Job: tie a dresser's four uprights together at the upper rear, and take the strap that anchors the dresser to a wall.

Seen from behind, with x to the right from the middle and heights measured down from the top panel's underside:

- The side panels' inner faces are at x = ±754.5. Their 8 mm dowel holes are 14 and 46 mm down, 7.5 mm in from the rear.
- Partitions at x = ±312 are notched 15 mm deep and 65 mm high, with 4.5 mm corner radii. Each has a screw pilot 30 mm down.
- The top panel has 8 mm dowel holes at x = ±256 and ±672, 7.5 mm ahead of the uprights' rear edges.
- A 3 mm back panel covers the rail, with screws at x = ±160 and ±544, 30 mm down.
- The strap's M5 T-nut has a 6.5 mm barrel and sits at x = 280, 30 mm down. A child climbing on full drawers pulls it down with about 120 N.

5,000 a year.

The strap load is small for a board on edge. The T-nut is 32 mm from a partition, so 120 N × 32 mm = 3,840 N·mm. On a 15 × 60 mm section (9,000 mm³) that is about 0.4 MPa. Dark-coated MDF, sawn to 1,509 × 60 × 15 mm, will do.

The thickness fills the notches flush with the uprights' rear edges, so the back panel lies flat. The 60 mm height keeps the rail's square corner clear of the notches' radii.

Everything else is boring in a jig:
- two 8 × 22 mm dowel holes in each end and four in the top edge;
- two countersunk holes for the partition screws, flush under the back panel;
- four 2 mm pilots for that panel;
- a 6.5 mm through hole for the T-nut, which goes in from the front so that the strap's bolt draws it tight.

The model, in CadQuery:

```python
"""Rear rail, drawn lying flat with its rear face up, at z = 0.

x runs as in the brief. y = 0 is the rail's mid-height, 30 mm below the top panel's underside, and +y is up in the dresser.
"""

import cadquery as cq

BOARD = 15
HANDS = (1, -1)  # right and left ends, seen from behind: the way along x that each looks
DOWEL_EDGE = (8, 22)
SMALL_PILOT = (2, 15)
SINK = (4.5, 8)
WIDTH = 1543
OVERHANG = 2
INSIDE_X = WIDTH / 2 - OVERHANG - BOARD
NARROW = 430
WIDE = 635
COLUMN_GAP = 4.5
COLUMN_X = (WIDE + NARROW) / 2 + COLUMN_GAP
PARTITION_X = 2 * COLUMN_X - INSIDE_X - BOARD / 2  # centres the outer openings on their fronts
UPRIGHTS = [-INSIDE_X - BOARD / 2, -PARTITION_X, PARTITION_X, INSIDE_X + BOARD / 2]
TOP_FIXINGS = (-672, -256, 256, 672)
RAIL_W = 60
RAIL_DOWELS = (-16, 16)
BACK_ACROSS = (-544, -160, 160, 544)
STRAP_X = PARTITION_X - 32
T_NUT_D = 6.5


def edge(x, y, along, outward, thickness=BOARD):
    """A workplane in the middle of a board's edge."""
    return cq.Workplane(cq.Plane((x, y, -thickness / 2), along, outward))


def make_rail():
    rail = cq.Workplane("XY").rect(2 * INSIDE_X, RAIL_W).extrude(-BOARD)
    for end in HANDS:
        rail = (
            rail.copyWorkplane(edge(end * INSIDE_X, 0, (0, 1, 0), (end, 0, 0)))
            .pushPoints([(y, 0) for y in RAIL_DOWELS])
            .hole(*DOWEL_EDGE)
        )
    return rail


result = (
    make_rail()
    .copyWorkplane(cq.Workplane("XY"))
    .pushPoints([(STRAP_X, 0)])
    .hole(T_NUT_D)
    .pushPoints([(x, 0) for x in UPRIGHTS[1:3]])
    .cskHole(*SINK, 90)
    .pushPoints([(x, 0) for x in BACK_ACROSS])
    .hole(*SMALL_PILOT)
    .copyWorkplane(edge(0, RAIL_W / 2, (1, 0, 0), (0, 1, 0)))
    .pushPoints([(x, 0) for x in TOP_FIXINGS])
    .hole(*DOWEL_EDGE)
)
```
